Inside a small quadcopter, the deck roofs the tunnel for a slide-in battery and carries the flight board above it. With the datum on the ground under mid-body (y aft, z up, mm), the pack fills x ±14, y -10.5 to 59.5 and z 16.4 to 28, enters from the tail, is held by a latch on its underside and must stop within 0.1 of home; the body offers screw bosses for 1.4 mm screws at (±6.5, -18.4, 28.3) and (±17.2, 33.6, 16.3) and a floor at z 16.3. The board's underside is at z 32, with 1.6 mm holes at (-9.3, -4.2) and (9.3, 24) for screws and at (-8, 21.5) for location, and two sprung contacts at x ±8.5, 0.25 thick with necks 4.0 wide over their barbs, hang at y -14.6 and take up to 3.5 N each from the pack. The board's aerial, a lead 0.8 mm thick, runs aft above the deck at x 0, z 33.2 and needs a hold near the tail. Mass counts, and 500,000 a year are needed.

One moulding can do both jobs if the core of its mould is the battery tunnel itself. I choose ABS with a 1.05 mm skin.

The tunnel is 28.6 mm wide at the roof, at least 0.3 mm clear of the pack each side. Two runners under the roof come down to 0.1 mm above the pack, so it stays down on its latch and the roof itself does not rub. At the inner end two ribs stop the pack about 0.04 mm past home, before it can flatten the contacts.

Each contact presses into a slot 3.92 mm wide, so its barbs bite 0.04 mm a side. A ridge 1.8 mm high beside the slot takes the leverage of the spring force.

The board stands on four posts: two for screws, one with a locating peg and one plain rest. Screw ears reach out to the rear bosses, and a flat tongue reaches the front ones. Three arches in each side, side windows and large roof openings take out mass.

On a raised box at the tail, two prongs at y 52 stand either side of the aerial. The gap between them is 0.84 mm at the foot and 0.90 at the mouth, so the 0.8 mm lead lies loose and can lift out: as drawn, the aerial is not held. Each prong's inner face must move 0.1 mm toward the middle, from x 0.45 to 0.35 at its tip; the gap is then 0.64 to 0.70 mm and nips the lead's rubber cover.

CAD program (CadQuery, mm):

```python
"""Deck."""

import math
import cadquery as cq

WALL = 0.9
HULL_WALL = 1.1
DECK_WALL = 1.05
DRAFT = 1
LEAN, PIN_LEAN = math.tan(math.radians(DRAFT)), math.tan(math.radians(0.6))
SMALL_PILOT = 1.05
SMALL_CLEAR = 1.6
SMALL_BOSS = 3
BAY_Z = 15.2
FLOOR_Z = BAY_Z + HULL_WALL
PACK_Y = (-10.5, 59.5)
PACK_Z = (16.4, 28)
PACK_STOP_X = 12
PACK_PLAY = 0.1
TERMINAL_X = 8.5
TUNNEL_HALF, TUNNEL_TOP, ARCH_TOP = 14.3, 28.3, 25.2
DECK_Y, DECK_NOSE_Y, DECK_NOSE_W = (-14.6, 54.5), -21, 18
DECK_FRONT_SCREW, DECK_REAR_SCREW = (6.5, -18.4), (17.2, 33.6)
DECK_HOLE_X, DECK_HOLE_Y, DECK_HOLE_D = (-9, 0, 9), (33.5, 43.5), 4.8
BOARD_Z = 32
BOARD_SCREWS, BOARD_PEG, BOARD_REST = [(-9.3, -4.2), (9.3, 24)], (-8, 21.5), (9.3, -4.2)
CONTACT_T = 0.25
CONTACT_W = 4.6
CONTACT_NECK_W, CONTACT_BARB, CONTACT_BITE, KEEPER_H = 2.4, 0.8, 0.04, 1.8
CONTACT_SLOT_Y = (DECK_Y[0], DECK_Y[0] + CONTACT_T + 0.04)


def both(point):
    """A place on the left and its twin on the right."""
    return [point, (-point[0], *point[1:])]


def outline(circles, z, inside=0):
    """The band drawn round two circles that lie side by side along x, set in by inside."""
    (x0, y, r0), (x1, _, r1) = circles
    turn = math.acos((r0 - r1) / (x1 - x0))
    c, s = math.cos(turn), math.sin(turn)
    r0, r1 = r0 - inside, r1 - inside
    return (
        cq.Workplane("XY", origin=(0, y, z))
        .moveTo(x0 + r0 * c, r0 * s)
        .threePointArc((x0 - r0, 0), (x0 + r0 * c, -r0 * s))
        .lineTo(x1 + r1 * c, -r1 * s)
        .threePointArc((x1 + r1, 0), (x1 + r1 * c, r1 * s))
        .close()
        .val()
    )


def drafted(circles, z0, z1):
    """An outline that holds at z0 and draws in toward z1."""
    rims = [outline(circles, z0), outline(circles, z1, abs(z1 - z0) * LEAN)]
    return cq.Workplane(obj=cq.Solid.makeLoft(rims, True))


def post(at, root, tip, d, lean=LEAN):
    """A boss, or the pin that cores a hole: d across at its tip, drafted toward its root."""
    height = abs(tip - root)
    cone = cq.Solid.makeCone(
        d / 2 + height * lean, d / 2, height, cq.Vector(*at, root), cq.Vector(0, 0, tip - root)
    )
    return cq.Workplane(obj=cone)


def fin(xs, ys, root, tip, lean=LEAN):
    """A rib, or the steel that cores a slot: xs by ys at its tip, drafted toward its root."""
    (x0, x1), (y0, y1) = xs, ys
    g = abs(tip - root) * lean
    return (
        cq.Workplane("XY", origin=((x0 + x1) / 2, (y0 + y1) / 2, root))
        .rect(x1 - x0 + 2 * g, y1 - y0 + 2 * g)
        .workplane(offset=tip - root)
        .rect(x1 - x0, y1 - y0)
        .loft(ruled=True)
    )


def about(middle, width):
    return middle - width / 2, middle + width / 2


def pair(shape):
    """A feature on the left and its mirror image on the right."""
    return shape.mirror("YZ", union=True)


def tunnel(grow=0):
    """The battery's tunnel, open below and behind; with grow, the deck's skin."""
    low, end = (FLOOR_Z, DECK_Y[1]) if grow == DECK_WALL else (FLOOR_Z - 1, DECK_Y[1] + 1)
    return fin((-TUNNEL_HALF - grow, TUNNEL_HALF + grow), (DECK_Y[0] - grow, end), low, TUNNEL_TOP + grow, PIN_LEAN)


def deck_arches():
    sides = [pair(fin((TUNNEL_HALF - 1, TUNNEL_HALF + 20), ys, FLOOR_Z - 1, ARCH_TOP)) for ys in ((-10, 8), (12, 29), (38, 51))]
    return sides + [fin((-5.5, 5.5), about(DECK_Y[0], 6), FLOOR_Z - 1, ARCH_TOP)]


def deck_side_windows():
    return [pair(fin((TUNNEL_HALF - 1.5, TUNNEL_HALF + 20), about(y, 3.6), TUNNEL_TOP + 2, TUNNEL_TOP - 2)) for y in (2, 10, 18, 26, 41, 48)]


def roof_window(y, width, length):
    """The cutter for a window in the roof, with rounded corners."""
    return (
        cq.Workplane("XY", origin=(0, y, TUNNEL_TOP - 0.1))
        .rect(width, length)
        .extrude(DECK_WALL + 0.2)
        .edges("|Z")
        .fillet(1)
    )


def make_deck():
    roof = TUNNEL_TOP + DECK_WALL
    deck = tunnel(DECK_WALL).edges("|Y and >Z").chamfer(0.6)

    # the raised box at the tail, with a clip for the aerial
    deck = (
        deck.union(fin((-6, 6), (47.5, DECK_Y[1] - 0.2), roof - 0.2, roof + 3))
        .union(pair(fin((0.45, 2.6), about(52, 1), roof + 2.8, roof + 4.6)))
        .cut(fin((-4.9, 4.9), (48.6, DECK_Y[1] - 1.3), TUNNEL_TOP - 0.2, roof + 3 - DECK_WALL))
        .cut(tunnel())
    )
    nose = (
        cq.Workplane("XY", origin=(0, (DECK_NOSE_Y + DECK_Y[0]) / 2, TUNNEL_TOP))
        .rect(DECK_NOSE_W - 0.4, DECK_Y[0] - DECK_NOSE_Y - 0.4)
        .extrude(DECK_WALL)
    )
    deck = deck.union(nose).union(
        fin(about(0, DECK_NOSE_W - 0.4), (DECK_Y[0] - DECK_WALL - 0.18, DECK_Y[0] - 0.5), TUNNEL_TOP + 0.1, FLOOR_Z, PIN_LEAN)
    )

    # two ribs stop the pack before it can flatten the contacts
    deck = deck.union(
        pair(fin(about(PACK_STOP_X, DECK_WALL + 0.15), (DECK_Y[0] - 0.5, PACK_Y[0] - 0.08), TUNNEL_TOP + 0.3, FLOOR_Z + 2, PIN_LEAN))
    )

    # two runners under the roof keep the pack down on its latch, and a keeper beside each slot takes a contact's leverage
    deck = deck.union(
        pair(fin(about(PACK_STOP_X, WALL), (DECK_Y[0], DECK_Y[1] - 0.3), TUNNEL_TOP + 0.3, PACK_Z[1] + PACK_PLAY))
    ).union(
        pair(fin(about(TERMINAL_X, CONTACT_W + 0.6), (CONTACT_SLOT_Y[1], CONTACT_SLOT_Y[1] + 1.4), roof - 0.2, roof + KEEPER_H, 0))
    )

    x, y = DECK_REAR_SCREW
    deck = deck.union(pair(drafted([(TUNNEL_HALF + 2, y, 1.8), (x, y, 1.7)], FLOOR_Z, FLOOR_Z + DECK_WALL)))
    for at in (*BOARD_SCREWS, BOARD_PEG, BOARD_REST):
        deck = deck.union(post(at, roof - 0.2, BOARD_Z, SMALL_BOSS + 0.2))
    deck = deck.union(post(BOARD_PEG, BOARD_Z - 0.1, BOARD_Z + 1.6, 1.4))
    deck = deck.union(fin((-11, 11), about(38.5, DECK_WALL), roof - 0.2, roof + 0.8))

    for opening in deck_side_windows() + deck_arches():
        deck = deck.cut(opening)

    roof_holes = (
        cq.Workplane("XY", origin=(0, 0, TUNNEL_TOP - 0.1))
        .pushPoints([(x, y) for x in DECK_HOLE_X for y in DECK_HOLE_Y])
        .circle(DECK_HOLE_D / 2)
        .pushPoints(both(DECK_FRONT_SCREW))
        .circle(SMALL_CLEAR / 2)
        .pushPoints(both((TERMINAL_X, sum(CONTACT_SLOT_Y) / 2)))
        .rect(CONTACT_NECK_W + 2 * (CONTACT_BARB - CONTACT_BITE), CONTACT_SLOT_Y[1] - CONTACT_SLOT_Y[0])
        .extrude(DECK_WALL + 0.2)
    )
    deck = (
        deck.cut(roof_holes)
        .cut(roof_window(8.5, 12, 42))
        .cut(roof_window(8.5, 22, 21))
        .cut(roof_window(-9.6, 22, 5.8))
    )

    rear_holes = (
        cq.Workplane("XY", origin=(0, 0, FLOOR_Z - 0.1))
        .pushPoints(both(DECK_REAR_SCREW))
        .circle(SMALL_CLEAR / 2)
        .extrude(DECK_WALL + 0.2)
    )
    deck = deck.cut(rear_holes)
    for at in BOARD_SCREWS:
        deck = deck.cut(post(at, BOARD_Z + 0.1, TUNNEL_TOP - 0.1, SMALL_PILOT, PIN_LEAN))
    return deck


result = make_deck()
```
